Each corner of a 62 g quadcopter needs a leg that also holds the motor. Measure from the motor's axis and the floor, in mm.

The leg meets a circuit-board pad 12.4 square and 1.6 thick, with corners rounded at 1.2, underside at 23.2. The pad's inner side runs into the craft's arms, which span 11.1 there. The other three sides have notches, with floors 3.2 wide and 5.9 from the axis. The motor can, 8 in diameter and 20 long, passes through the pad and has its lower end at 17.6. Two 0.5 leads come out of that end and must reach holes 5.9 from the axis, 2.1 apart, toward one of the two outer corners. Which corner depends on the position, and I want one part for all four.

A hard landing puts 6 N on one foot. The rotor pulls up with 0.25 N and twists with 3 mNm at most. Air from the propeller blows down over the leg. Fitting must need no loose pieces and little bench time. 60,000 a year.

At 60,000 a year I want a mould with a straight pull, and the snap has to flex, so the leg is moulded in PA6 with walls of about 0.8 mm on the three sides with claws, and up to 1.6 on the inner side and 2 in the corners.

It tapers from 14.4 square at the pad to 8.8 at a rounded foot. The rim rises round the pad, which keeps the leg from turning, and the landing load goes straight into the pad's underside. Three claws, 2.8 wide with 0.45 barbs, snap into the notches. Slots beside them from 20.8 up let the wall spring. The catches slope at 35° and stand 0.1 into the pad's thickness, so they draw the leg tight.

Scoops down three sides end in openings under the claws. Through these the mould's steel reaches the barbs without a slide.

The shallow flute on the inner side is 5 mm wide at its lower end, which gives its flanks 1° of draft for the straight pull. With a lower end of only 2 mm they would lean 1.2° the wrong way and trap the lower half of the mould by about 0.2 mm.

Inside, four diagonal ribs stand 7.8 across and grip the 8 mm can, with a shoulder under its end at 17.6. Both outer corners have a channel on each side of the rib, so the leads can go up either one.

The model, in FreeCAD:

```python
"""Leg."""

import math
import FreeCAD as App
import Part
from FreeCAD import Vector

BOARD_Z, BOARD_T = 23.2, 1.6
BOARD_TOP = BOARD_Z + BOARD_T
SHUT_OFF = math.tan(math.radians(3))  # the lean of a window's edges, along which the mould's halves close on each other
SLIP = 0.15
CATCH_SLOPE, DRAW = math.tan(math.radians(35)), 0.1  # every barb's catch slopes, and stands so far into what it holds: it stays sprung and draws tight
PAD_HALF = 6.2
PAD_R = 1.2
PAD_NOTCH_AT = 5.9
LEG_TOP, LEG_TOP_R, LEG_FOOT, LEG_FOOT_R, FOOT_ROUND, FOOT_HOLE, FOOT_BEVEL = 14.4, 1.5, 8.8, 3.7, 1.4, 4.2, 0.4
LEG_WALL = 0.8
SCOOP = ((-0.5, 4.2, 3.4, 0.9), (8, 4.5, 3.25, 0.9), (14, 4.75, 3, 0.85), (17.5, 4.9, 2.6, 0.7), (20, 5, 1.9, 0.4))  # height, back, half width, depth of the arc
CLAW_W, CLAW_BARB, CLAW_H = 2.8, 0.45, 1.3  # as wide as the tip of the tapered blade that moulds the barb
LEG_RIB_T, LEG_GRIP, LEG_SEAT_R = 0.6, 0.1, 3.2  # four crush ribs grip the can 0.2 tight
LEG_POCKET_Z, LEG_POCKET_FROM = 7, 2.1  # corner pockets: a channel for a lead on each side of the rib
RELIEF_Z, RELIEF_HALF = 20.8, 4.9  # slots that let the wall spring with its claw
CAN_D = 8
CAN_L = 20
CAN_TOP = 37.6
MOTOR_Z = CAN_TOP - CAN_L


def turned(shape, angle):
    """A copy of the shape, turned about the z axis."""
    return shape.rotated(Vector(0, 0, 0), Vector(0, 0, 1), angle)


def tapered(*levels):
    """A ruled body through outlines, each given as (height, corners)."""
    wires = []
    for z, corners in levels:
        points = [Vector(x, y, z) for x, y in corners]
        wires.append(Part.makePolygon(points + points[:1]))
    return Part.makeLoft(wires, True, True)


def oblong(x0, x1, y0, y1):
    return [(x0, y0), (x1, y0), (x1, y1), (x0, y1)]


def rounded(z, length, width, r, x=0, y=0):
    """The outline of a rectangle with round corners, centred on x, y."""
    a, b = length / 2 - r, width / 2 - r
    arcs = [Part.makeCircle(r, Vector(x + sx * a, y + sy * b, z), Vector(0, 0, 1), start, start + 90)
            for sx, sy, start in ((1, 1, 0), (-1, 1, 90), (-1, -1, 180), (1, -1, 270))]
    edges = []
    for i in range(4):
        edges.append(Part.makeLine(arcs[i - 1].Vertexes[-1].Point, arcs[i].Vertexes[0].Point))
        edges.append(arcs[i])
    return Part.Wire(edges)


def upright(half, *corners):
    """A slab with its outline given as (x, z), reaching half to each side of y = 0."""
    points = [Vector(x, -half, z) for x, z in corners]
    return Part.Face(Part.makePolygon(points + points[:1])).extrude(Vector(0, 2 * half, 0))


CLAW_SIDES = (-90, 0, 90)
CLAW_AT = PAD_NOTCH_AT + SLIP


def leg_skin():
    """Square under the pad, round at the foot, with a scoop on three sides and a shallow flute on the inner one."""
    skin = Part.makeLoft([rounded(z, across, across, r)
                          for z, across, r in ((0, LEG_FOOT, LEG_FOOT_R), (BOARD_TOP, LEG_TOP, LEG_TOP_R))], True, True)
    skin = skin.makeFillet(FOOT_ROUND, [e for e in skin.Edges if abs(e.CenterOfMass.z) < 0.001])
    cutter = scoop()
    for turn in CLAW_SIDES:
        skin = skin.cut(turned(cutter, turn))
    return skin.cut(tapered(*[(z, [(-back, -half), (-back, half), (-back - 2, half + 2.4), (-back - 2, -half - 2.4)])
                              for z, back, half in ((1, 4.5, 2.5), (BOARD_TOP + 0.5, 6, 3.6))]))  # so wide below that the flanks have 1 degree of draft


def scoop():
    wires = []
    for z, back, half, sag in SCOOP:
        arc = Part.Arc(Vector(back + sag, -half, z), Vector(back, 0, z), Vector(back + sag, half, z)).toShape()
        sides = Part.makePolygon([Vector(back + sag, half, z), Vector(back + 3, half + 0.3, z),
                                  Vector(back + 3, -half - 0.3, z), Vector(back + sag, -half, z)])
        wires.append(Part.Wire([arc] + sides.Edges))
    return Part.makeLoft(wires, True, False, False, 8)


def claw_catch(u):
    """A point of a claw's sloping catch, which bears on the pad's upper edge and draws the leg up against the pad."""
    return u, BOARD_TOP - DRAW + (PAD_NOTCH_AT - u) * CATCH_SLOPE


def window_half(z):
    """Half the width of the window under a claw, which narrows toward the barb."""
    return CLAW_W / 2 + (BOARD_TOP + 0.4 - z) * SHUT_OFF


def claw_windows():
    """From the head of each scoop up to its claw's barb: the mould's steel reaches the barb through these."""
    z, back, *_ = SCOOP[-1]
    mouth, inner = z - 0.2, back + 0.25
    tip = claw_catch(PAD_NOTCH_AT - CLAW_BARB - 0.03)
    window = upright(CLAW_W, (inner, mouth), (CLAW_AT + 0.1, mouth), claw_catch(CLAW_AT), tip,
                     (tip[0] - (tip[1] - BOARD_Z) * SHUT_OFF, BOARD_Z))
    window = window.common(tapered(*[(height, oblong(back, LEG_TOP, -window_half(height), window_half(height)))
                                     for height in (mouth - 0.1, BOARD_TOP + 0.5)]))
    return Part.makeCompound([turned(window, turn) for turn in CLAW_SIDES])


def claws():
    top, tip, outer = BOARD_TOP + CLAW_H, PAD_NOTCH_AT - CLAW_BARB, LEG_TOP / 2
    claw = upright(CLAW_W / 2, (CLAW_AT, BOARD_Z - 0.2), (outer - 0.5, BOARD_Z - 0.2), (outer, BOARD_TOP), (outer - 0.2, top), (CLAW_AT + 0.1, top),
                   (tip, claw_catch(tip)[1] + 0.15), claw_catch(tip), claw_catch(CLAW_AT))
    return Part.makeCompound([turned(claw, turn) for turn in CLAW_SIDES])


def leg_rib():
    """A rib with a lead-in, a face that grips the can, and a shoulder for the can's end."""
    grip, top = CAN_D / 2 - LEG_GRIP, BOARD_Z + 0.1
    one = upright(1, (LEG_SEAT_R - 0.3, 0), (9, 0), (9, top), (grip + 0.4, top), (grip, top - 0.8), (grip, MOTOR_Z), (LEG_SEAT_R, MOTOR_Z))
    return one.common(tapered(*[(z, oblong(0, 10, -half, half)) for z, half in ((0, LEG_RIB_T / 2 + 0.24), (top, LEG_RIB_T / 2))]))


def leg_room():
    """The leg's inside with its four ribs, the claws' reliefs, the pad's seat and the hole in the foot."""
    back = SCOOP[-1][1] - LEG_WALL
    room = Part.makeLoft([rounded(z, 2 * half, 2 * half, r)
                          for z, half, r in ((1, 3.3, 2.4), (12, back - 0.3, 1), (BOARD_Z, back + 0.05, 0.6))], True, True)
    for x, reach in ((1, 5.9), (-1, 5)):
        for y in (-1, 1):
            pocket = Part.makeLoft([rounded(z, far_x - near, far_y - near, (far_y - near) / 3, x * (near + far_x) / 2, y * (near + far_y) / 2)
                                    for z, near, far_x, far_y in ((LEG_POCKET_Z, LEG_POCKET_FROM + 0.15, 3.2, 3.2), (BOARD_Z, LEG_POCKET_FROM, reach, 5.9))],
                                   True, True)
            room = room.fuse(pocket).removeSplitter()
    for turn in CLAW_SIDES:
        for side in (-1, 1):
            relief = tapered(*[(z, oblong(back + LEG_WALL + near, CLAW_AT + far, *sorted((side * (window_half(z) - 0.05), side * (RELIEF_HALF + far)))))
                               for z, near, far in ((RELIEF_Z, 0.1, -0.1), (BOARD_Z, 0, 0.1))])
            room = room.fuse(turned(relief, turn)).removeSplitter()
    rib = leg_rib()
    for turn in (45, 135, 225, 315):
        room = room.cut(turned(rib, turn))
    seat = Part.Face(rounded(BOARD_Z, 2 * (PAD_HALF + SLIP), 2 * (PAD_HALF + SLIP), PAD_R)).extrude(Vector(0, 0, BOARD_T))
    seat = seat.fuse(Part.makeBox(4, 11.4, BOARD_T, Vector(-PAD_HALF - 2, -5.7, BOARD_Z)))
    for turn in (-45, 45):
        seat = seat.fuse(turned(Part.makeBox(LEG_TOP, 1, BOARD_T, Vector(0, -0.5, BOARD_Z)), turn))
    room = room.fuse(seat.removeSplitter()).removeSplitter()
    return room.fuse(Part.makeCylinder(FOOT_HOLE / 2, 1)).removeSplitter()


def make_leg():
    leg = leg_skin().cut(leg_room())
    leg = leg.fuse(claws()).removeSplitter()
    leg = leg.cut(claw_windows())
    rim = [e for e in leg.Edges if isinstance(e.Curve, Part.Circle)
           and abs(e.Curve.Radius - FOOT_HOLE / 2) < 0.001 and abs(e.CenterOfMass.z) < 0.001]
    return leg.makeChamfer(FOOT_BEVEL, rim)


result = make_leg()
Part.show(result)
```
